Each end of a patrol robot is closed by a screwed-on panel, 278 mm wide and 275 mm high from 132.5 mm above the floor, and this part carries that panel 327 mm from the robot's middle. It fits over chassis and deck walls 286 mm apart outside, with M4 threads in each wall at 272 mm from the middle, 150 and 190 mm up, and at 210 and 236 mm, 332 mm up; it must clear a wheel housing that stands 45 mm out of the wall at 190 mm, 100 mm up, on a flange 76 mm across and 7 mm thick, and screw heads at 272 and 286 mm, 372 and 388 mm up. A computer 226 mm wide and 82 mm high, standing 227 mm above the floor, must come out through it; the yearly need is 200, for indoor use in view.

The computer decides the opening. It is 236 x 216 mm, which leaves 5 mm at each side of the computer and room above for hands and leads. What remains is a border 26 to 34 mm wide, enough for eighteen M3 press nuts that hold the panel's edge flat.

I laser-cut the frame from 1.5 mm 5052 sheet and bend two side flanges back, 127 mm deep. Inside they measure 287 mm, so they slide over the walls with 0.5 mm a side for bends and paint. Cut corners lead them on, and the screws pull them home.

Each flange is cut away low down round the wheel housing and notched at the top, where it passes the screw heads by 3 mm. The part is in view, so its rims are broken and it is powder coated white.

The part in build123d (millimetres):

```python
"""End frame."""

import math
from build123d import *

BOTH = (1, -1)
BEND_R = {1.5: 2, 2: 3, 3: 4}  # inside bend radius by sheet thickness
THIN = 1.5
CLEAR = {3: 3.4, 4: 4.5, 5: 5.5, 6: 6.6}  # ISO 273, medium
NUT_HOLE = {3: 4.2, 4: 5.4, 5: 6.4, 6: 8.7}  # self-clinching nuts
NEST_PLAY, NEST_LEAD_IN = 0.5, 4  # a side, where one bent piece goes into another: two bends of 0.2 and the coat. Cut corners lead it in, and the screws spring its flanges home
TUB_X = 143
TUB_TOP = 210
DECK = 408
NOSE_Y, NOSE_BACK, SKIRT = 327, 200, 132
NOSE_NOTCH = (-293, 365)  # clears the screw heads on the deck's walls
PANEL_T = 3
PANEL_HOLES = [(x, z) for x in (-100, 0, 100) for z in (154, 394)] + [(s * 130, z) for s in BOTH for z in (196, 278, 358)] + [(x, 146) for x in (-90, -30, 30, 90)] + [(s * 125, 157) for s in BOTH]
HATCH_W, HATCH_H, HATCH_Z = 236, 216, 274


def seat(point, normal, across=None):
    """A place on a face, with z pointing out of it."""
    return Plane(origin=point, x_dir=across, z_dir=normal).location


FORE = (0, -1, 0)
RIGHT = (1, 0, 0)
NOSE_X = TUB_X + NEST_PLAY + THIN
NOSE_LOW_SCREWS = [seat((s * NOSE_X, -272, z), (s, 0, 0)) for s in BOTH for z in (150, 190)]
NOSE_HIGH_SCREWS = [seat((s * NOSE_X, y, 332), (s, 0, 0)) for s in BOTH for y in (-210, -236)]
PANEL_SCREWS = [seat((x, -NOSE_Y - PANEL_T, z), FORE) for x, z in PANEL_HOLES]


def shifted(points, by, closed):
    """Each corner moved so that the sides lie further to the left; with the sense of its turn."""
    flat, out = [Vector(p[0], p[1]) for p in points], []
    for k, p in enumerate(flat):
        a = (p - flat[k - 1] if closed or k else flat[1] - p).normalized()
        b = (flat[(k + 1) % len(flat)] - p).normalized() if closed or k < len(flat) - 1 else a
        q = p + Vector(-a.Y - b.Y, a.X + b.X) * (by / (1 + a.dot(b)))
        out.append((q.X, q.Y, a.cross(b).Z))
    return out


def outline(points, grow=0):
    """A closed sketch through corners (x, y), (x, y, radius) or (x, y, -chamfer); one that runs anticlockwise can be grown all round."""
    if grow:
        points = [(x, y, p[2] + math.copysign(1, turn) * grow if len(p) > 2 else 0) for p, (x, y, turn) in zip(points, shifted(points, -grow, True))]
    flat, corners = [Vector(p[0], p[1]) for p in points], []
    for k, p in enumerate(flat):
        size = points[k][2] if len(points[k]) > 2 else 0
        a, b = (flat[k - 1] - p).normalized(), (flat[(k + 1) % len(flat)] - p).normalized()
        half = math.radians(a.get_angle(b)) / 2
        leg = size / math.tan(half) if size > 0 else -size
        corners.append((p + a * leg, p + (a + b).normalized() * (size / math.sin(half) - size) if size > 0 else None, p + b * leg))
    with BuildSketch() as sketch:
        with BuildLine():
            for (_, _, last), (start, middle, end) in zip(corners[-1:] + corners, corners):
                if (start - last).length > 1e-6:
                    Line(last, start)
                if middle is not None:
                    ThreePointArc(start, middle, end)
                elif (end - start).length > 1e-6:
                    Line(start, end)
        make_face()
    face = sketch.face()
    return face if face.normal_at().Z > 0 else -face


def rectangle(x0, x1, y0, y1, corner=0):
    return outline([(x0, y0, corner), (x1, y0, corner), (x1, y1, corner), (x0, y1, corner)])


def folded(points, t, radius=None):
    """The section of a bent sheet: the points run along one face, and the metal lies to their left."""
    r, other = radius or BEND_R[t], shifted(points, t, False)
    near = [(*p, 0 if abs(turn) < 1e-9 else r + t * (turn > 0)) for p, (_, _, turn) in zip(points, other)]
    far = [(x, y, 0 if abs(turn) < 1e-9 else r + t * (turn < 0)) for x, y, turn in other]
    return outline(near + far[::-1])


def prism(sketch, plane, start, end, mode=Mode.ADD, taper=0):
    """Extrudes a sketch along the plane's normal, from start to end."""
    extrude(plane.offset(start) * sketch, abs(end - start), plane.z_dir * math.copysign(1, end - start), taper=taper, mode=mode)


def drill(places, d, depth, start=0):
    """Plain holes from start to depth under each seat."""
    with Locations(*within_each(places, Pos(0, 0, -(start + depth) / 2))):
        Cylinder(d / 2, depth - start, mode=Mode.SUBTRACT)


def within_each(places, move):
    return [p * move for p in places]


def lead_in(corners):
    """Cuts corners (y, z) off the side flanges of a bent piece."""
    for y, z in corners:
        prism(outline([(y + NEST_LEAD_IN, z), (y, z + NEST_LEAD_IN), (y - NEST_LEAD_IN, z), (y, z - NEST_LEAD_IN)]), Plane.YZ, -NOSE_X, NOSE_X, Mode.SUBTRACT)


ACROSS = Plane(origin=(0, 0, 0), x_dir=RIGHT, z_dir=FORE)  # sketches in x and z; its normal points forward

x, (notch_y, notch_z) = NOSE_X, NOSE_NOTCH
with BuildPart() as frame:
    prism(folded([(-x, -NOSE_BACK), (-x, -NOSE_Y), (x, -NOSE_Y), (x, -NOSE_BACK)], THIN), Plane.XY, SKIRT, DECK)
    prism(rectangle(-NOSE_BACK - 58, -NOSE_BACK + 20, SKIRT - 20, TUB_TOP - 5, 12), Plane.YZ, -x, x, Mode.SUBTRACT)  # clears the wheel cartridges
    prism(rectangle(notch_y, 0, notch_z, DECK + 20, 6), Plane.YZ, -x, x, Mode.SUBTRACT)
    lead_in([(-NOSE_BACK, notch_z), (-NOSE_BACK, TUB_TOP - 5)])
    prism(rectangle(-HATCH_W / 2, HATCH_W / 2, HATCH_Z - HATCH_H / 2, HATCH_Z + HATCH_H / 2, 12), ACROSS, NOSE_Y - THIN, NOSE_Y, Mode.SUBTRACT)
    drill(NOSE_LOW_SCREWS + NOSE_HIGH_SCREWS, CLEAR[4], THIN)
    drill(PANEL_SCREWS, NUT_HOLE[3], PANEL_T + THIN)

result = frame.part
```
